- Presses the bared screens of two data cables on an earthed steel shelf, and keeps pressing for years.
- Datum: screw's axis, on the shelf's top (mm).
- One M3 screw, head 5.6 wide.
- One cable each side, its middle about 8 from the axis, 5.2 to 7.5 thick. The two may differ, or one may be missing.
- The shelf is flat from 5.2 in front of the axis to 9.5 behind it.
- The next clamp's axis is 31.8 to the side. A cover slides past 11.3 above the shelf.
- Dry indoor air; 240,000 a year.

Each cable needs its own spring, since a rigid bridge would rest on the thicker one. The spring must follow 2.3 mm of difference in size and still press on the thin cable.

A straight leaf of 0.25 mm has only about 5 mm between the screw's head and the cable's middle. It would see 1.5 × 190,000 × 0.25 × 2.3 / 5² = 6,600 MPa, far past the 965 or so where hard 301 strip takes a set. So each wing is longer: it rises beside the screw, runs out over the cable to 15.2, turns down and comes back under itself. The returning part presses the screen.

The strip is 301 stainless spring steel, 10 mm wide, from a progressive die. It does not rust, and bends of 1 mm radius, four times the thickness, suit its temper. The wings stand 8.4 mm high when free. With the thickest cable I estimate up to 10.9, under the cover's 11.3; that and the force are to be tested. At 30.7 across, neighbours keep 1.1 mm apart.

CAD program (FreeCAD, mm):

```python
"""Screen clamp."""

import math

import FreeCAD as App
import Part
from FreeCAD import Vector

CLAMP_T, CLAMP_W, CLAMP_HOLE, CLAMP_R = 0.25, 10, 3.4, 1
CLAMP_FOOT, CLAMP_TOP, CLAMP_REACH = 4.2, 8.5, 15.2  # each wing rises beside the screw and runs out over its cable
CLAMP_TURN, CLAMP_TIP = (6.6, 3.3), (6, 4.7)  # it turns back under itself, and its tip springs on a screen of 5.2 to 7.5 mm


def mirrored(points):
    """A line that is symmetric about x = 0, from its right half."""
    return [(-x, *rest) for x, *rest in reversed(points)] + points


CLAMP_LINE = mirrored([(CLAMP_FOOT, CLAMP_T / 2), (CLAMP_FOOT, CLAMP_TOP), *[(CLAMP_REACH, z) for z in CLAMP_TURN], CLAMP_TIP])


def left_side(line, thickness, radius):
    """The left side of a bent strip, as points that each end a line (None) or an arc (its middle point)."""
    points = [Vector(x, 0, z) for x, z in line]
    ways = [(b - a).normalize() for a, b in zip(points, points[1:])]
    shifts = [Vector(-w.z, 0, w.x) * (thickness / 2) for w in ways]
    side = [(points[0] + shifts[0], None)]
    for i, corner in enumerate(points[1:-1]):
        angle = ways[i].getAngle(ways[i + 1])
        setback = (radius + thickness / 2) * math.tan(angle / 2)
        start = corner - ways[i] * setback + shifts[i]
        end = corner + ways[i + 1] * setback + shifts[i + 1]
        chord_middle = (start + end) * 0.5
        rise = (end - start).Length / 2 * math.tan(angle / 4)
        side.append((start, None))
        side.append((end, chord_middle + (corner - chord_middle).normalize() * rise))
    side.append((points[-1] + shifts[-1], None))
    return side


def bent(line, thickness, radius):
    """The section of a bent strip, from its middle line and the inside radius of its bends."""
    outline = left_side(line, thickness, radius) + left_side(line[::-1], thickness, radius)
    edges = []
    for (start, _), (end, middle) in zip(outline, outline[1:] + outline[:1]):
        curve = Part.Arc(start, middle, end) if middle else Part.LineSegment(start, end)
        edges.append(curve.toShape())
    return Part.Face(Part.Wire(edges))


section = bent(CLAMP_LINE, CLAMP_T, CLAMP_R)
section.translate(Vector(0, -CLAMP_W / 2, 0))
clamp = section.extrude(Vector(0, CLAMP_W, 0))
clamp = clamp.cut(Part.makeCylinder(CLAMP_HOLE / 2, 3 * CLAMP_T, Vector(0, 0, -CLAMP_T)))

result = clamp
Part.show(result)
```
